When the hose is taken off a hand pump, its check valves must not fall out. This part keeps them in, and all the oil to the ram flows through it.

Measure inwards from the floor of the hose port. A hole tapped M12x1, 10 mm deep, leads into an 11 mm room. There a 9 mm ball closes the outlet, its centre 14.7 mm in. It should lift by about 1.5 mm and then stop, without blocking the flow. A coil spring, 6 mm outside and 5 mm inside, seats it. The spring is 8 mm long in place, and its ball end lies 11 mm in.

Outwards from the floor, the port is 14.8 mm wide, and the hose's end comes to within 5.5 mm. Pressure reaches 650 bar, but equally on both sides. The part goes in from the port side.

With equal pressure all round, the part carries little more than the spring, so strength is no issue. The work lies in position and flow. It is turned from C45, where one setting can hold the lengths that fix the ball's lift.

A 14 mm head, 2.5 mm thick, seats on the port's floor and leaves 3 mm to the hose's end. From there the body reaches 10 mm in, and its rim stops the ball after 1.6 mm. A slot across the rim, 3 mm wide and 2 mm deep, lets oil past the stopped ball.

The spring stands in a 6.5 mm pocket whose floor is 3 mm in, which gives it its 8 mm. A 4 mm hexagon is broached through that floor. It takes the key and then serves as the oil way, and it leaves a ledge for the spring. The thread has a relief behind the head so that the head seats flat.

The part in build123d (millimetres):

```python
"""Valve retainer."""

from build123d import *

M12_EXTRA_FINE = (12, 1)
PLAY = 0.06
RETAINER_HEAD, RETAINER_HEAD_T, RETAINER_L, RETAINER_RELIEF, RETAINER_KEY = 14, 2.5, 10, 1.5, 4
RETAINER_NOSE, RETAINER_NOSE_L, RETAINER_POCKET, RETAINER_FLOOR, RETAINER_SLOT, RETAINER_SLOT_DEPTH = 9, 2.5, 6.5, 3, 3, 2


def relief(thread):
    """Diameter of the groove in which an outside thread ends."""
    return thread[0] - 1.6 * thread[1]


DOWN = (Align.CENTER, Align.CENTER, Align.MAX)


def turned(*points):
    """A solid of revolution about z from (diameter, z) points."""
    with BuildPart() as solid:
        with BuildSketch(Plane.XZ):
            outline = [(0, points[0][1]), *[(d / 2, z) for d, z in points if d], (0, points[-1][1])]
            with BuildLine():
                Polyline(outline, close=True)
            make_face()
        revolve(axis=Axis.Z)
    return solid.part


def ring(outside, inside, height, z=0):
    with BuildPart() as solid:
        with BuildSketch(Plane.XY.offset(z)):
            Circle(outside / 2)
            Circle(inside / 2, mode=Mode.SUBTRACT)
        extrude(amount=height)
    return solid.part


def retainer_blank():
    thread, nose_at = M12_EXTRA_FINE[0], RETAINER_L - RETAINER_NOSE_L
    with BuildPart() as retainer:
        add(turned((RETAINER_HEAD, -RETAINER_HEAD_T), (RETAINER_HEAD, 0), (thread, 0), (thread, nose_at - 0.7), (thread - 1.4, nose_at),
                   (RETAINER_NOSE, nose_at), (RETAINER_NOSE, RETAINER_L)))
        add(ring(thread, relief(M12_EXTRA_FINE), RETAINER_RELIEF), mode=Mode.SUBTRACT)
        with Locations((0, 0, RETAINER_L)):
            CounterBoreHole(RETAINER_KEY / 2, RETAINER_POCKET / 2, RETAINER_L - RETAINER_FLOOR)
    return retainer.part


with BuildPart() as retainer:  # shuts both check valves in: its pocket seats the outlet spring and its rim stops the ball
    add(retainer_blank())
    with Locations((0, 0, RETAINER_L)):  # oil passes the stopped ball here
        Box(RETAINER_HEAD, RETAINER_SLOT, RETAINER_SLOT_DEPTH, align=DOWN, mode=Mode.SUBTRACT)
    with BuildSketch():  # for the key and the oil
        RegularPolygon((RETAINER_KEY + PLAY) / 2, 6, major_radius=False)
    extrude(amount=RETAINER_FLOOR, both=True, mode=Mode.SUBTRACT)

result = retainer.part
```
